Under the far end of a cast robot carriage something must meet two fixed buffers, 90 mm in diameter, with 60 kN in all. Taking the carriage's machined underside and its vertical end face as datums, the buffers' centres lie 55 mm down and 60 mm either side of the middle; four M16 threads stand 17 mm in from the end face, at ±30 and ±90 mm, two ribs run inward above the buffers' lines, and the end face is machined for 22 mm upward. The side rollers' axes are 19 mm in from the end face and the buffers' tips 10 mm short of the rails' end, and at first touch at least 50 mm of rail must remain beyond those axes, for the buffers' stroke; 150 a year.

The blow comes in below the joint, so it both pushes the striker inward and tips it. The bolts should not carry the push in shear. I saw 120 mm square S235 bar to 220 mm and mill it to an L.

The lip rises 20 mm against the carriage's end face and takes the 60 kN directly. It is 27 mm thick, which puts the striking face that far out: 10 + 19 + 27 = 56 mm of rail remain when the carriage touches.

The body hangs 100 mm down, to the lower edge of the buffers. It reaches 93 mm inward, and this heel presses up against the ribs. The moment is 60 kN × 65 mm = 3.9 kNm; over the 76 mm from bolts to heel it pulls 51 kN, or 13 kN on each M16 bolt.

The 17.5 mm bolt holes pass through the full height, so the long bolts stretch a little and keep their tension under blows.

CAD program (FreeCAD, mm):

```python
"""Rear striker. It meets the far buffers 56 mm before the side rollers would leave the rails. Its lip passes the blow to the plate's end, and its heel the moment to the ribs."""

import FreeCAD as App
import Part
from FreeCAD import Vector

DOWN = Vector(0, 0, -1)
STRIKER_W, STRIKER_BAR, STRIKER_H, STRIKER_LIP = 220, 120, 100, 27
STRIKER_Y, STRIKER_BOLT_Y, STRIKER_BOLTS_X = 546, 529, (-90, -30, 30, 90)
CLEAR = {4: 4.5, 5: 5.5, 6: 6.6, 8: 9, 10: 11, 12: 13.5, 16: 17.5, 20: 22}
STRIKER_HOLES = [(CLEAR[16], STRIKER_H, DOWN, [Vector(x, STRIKER_BOLT_Y - STRIKER_Y, 0) for x in STRIKER_BOLTS_X])]


def block(xs, ys, zs):
    """A box between two values on each axis."""
    return Part.makeBox(xs[1] - xs[0], ys[1] - ys[0], zs[1] - zs[0], Vector(xs[0], ys[0], zs[0]))


def drill(shape, table):
    """Cuts a table of holes."""
    for d, depth, along, spots in table:
        for spot in spots:
            shape = shape.cut(Part.makeCylinder(d / 2, depth, spot, along))
    return shape


across = (-STRIKER_W / 2, STRIKER_W / 2)
piece = block(across, (STRIKER_LIP - STRIKER_BAR, STRIKER_LIP), (-STRIKER_H, STRIKER_BAR - STRIKER_H))
piece = piece.cut(block(across, (-STRIKER_BAR, 0), (0, STRIKER_BAR)))
piece = drill(piece, STRIKER_HOLES)

result = piece.removeSplitter()
Part.show(result)
```
